- Props the outer bar of a gripper frame from an upright post, on the right-hand side as seen from the post towards the bar.
- Datum: the point where its centreline meets the post's flat, upright face, in the middle of that face's 50.8 mm width.
- The bar's face is parallel to the post's, 372.85 mm in front of it. The centreline meets it 300 mm to the right and 188 mm lower.
- Post and bar are welded aluminium. The bar is 38.1 mm high, from 27 mm below that point to 11 mm above it.
- Load: about 130 N downwards at the bar, from its share of a 40 kg blank.
- The frame is swung through half turns: keep it light.
- 48 a year.

Between the two points the brace runs √(300² + 372.85² + 188²) = 514 mm, falling at 21.4°. At that slope, 130 N on the bar becomes 130 / sin 21.4° = 356 N along the brace. On 160 mm² of rod that is 2.2 MPa, so what matters is stiffness, weight and a clean weld.

A 12.7 mm square rod in 6061-T6 serves well. It weighs about 0.22 kg and welds to its neighbours. Under 356 N it stretches by 356 × 514 / (160 × 69 000) = 0.017 mm. Should the load reverse, as when the cups press on a stack, it buckles only at π² × 69 000 × 2140 / 514² = 5.5 kN.

The ends take the care. Each meets an upright face while the rod runs both sideways and down, so each cut slants 40.8° across the rod's top and 21.4° down its sides. On the saw that is a 40.8° mitre with the blade tilted by atan(tan 21.4° × cos 40.8°) = 16.5°. As the two faces are parallel, so are the two cuts, and one saw setting does both. The slanted ends keep their sharp edges for the weld. The bar sets the rod's size. A 38.1 mm square tube would have a cut end 53 mm high there, and the bar is only 38.1 mm, so the tube's whole upper wall would stand clear, 3 to 15 mm above the bar's top, unwelded and sharp. The rod's cut end is 18 mm high and stays 2 to 6 mm below that top. The weld runs all round it, some 61 mm, which is ample for 356 N and leaves no sawn edge bare.

CAD program (FreeCAD, mm):

```python
"""Right brace, laid level along x: the origin is the datum on the post's face, the bar is at the far end, and z points to the rod's upper side."""

import FreeCAD as App
import Part
from FreeCAD import Vector
from math import atan, atan2, cos, degrees, hypot, radians, tan

TUBE, TUBE_R = 38.1, 1
FRAME_D = 1350
FRAME_Y = (FRAME_D - TUBE) / 2
POST_X = 125
POST_Y = 245
STRUT_Z, BRACE_X, BRACE_Z = 1362, 425, 1174
BRACE_W = 12.7  # a solid square rod, thin enough for its slanted end to lie wholly on the bar's face
BRACE_RUN = Vector(BRACE_X - POST_X, FRAME_Y - POST_Y - TUBE, BRACE_Z - STRUT_Z)
# each end has a mitre and a bevel: the cut's slants across the tube's top and down its side
BRACE_SLOPE = degrees(atan2(-BRACE_RUN.z, hypot(BRACE_RUN.x, BRACE_RUN.y)))
BRACE_MITRE = degrees(atan(BRACE_RUN.x / BRACE_RUN.y / cos(radians(BRACE_SLOPE))))

length = BRACE_RUN.Length
rod = Part.makeBox(length + 4 * TUBE, BRACE_W, BRACE_W, Vector(-2 * TUBE, -BRACE_W / 2, -BRACE_W / 2))
rod = rod.makeFillet(TUBE_R, [e for e in rod.Edges if e.Length > length])

# slanted ends are left sharp for the weld
corners = [
    Vector(-y * tan(radians(BRACE_MITRE)) - z * tan(radians(BRACE_SLOPE)), y, z)
    for y, z in ((-BRACE_W, -BRACE_W), (BRACE_W, -BRACE_W), (BRACE_W, BRACE_W), (-BRACE_W, BRACE_W))
]
end = Part.Face(Part.makePolygon(corners + corners[:1]))
result = rod.common(end.extrude(Vector(length, 0, 0)))
Part.show(result)
```
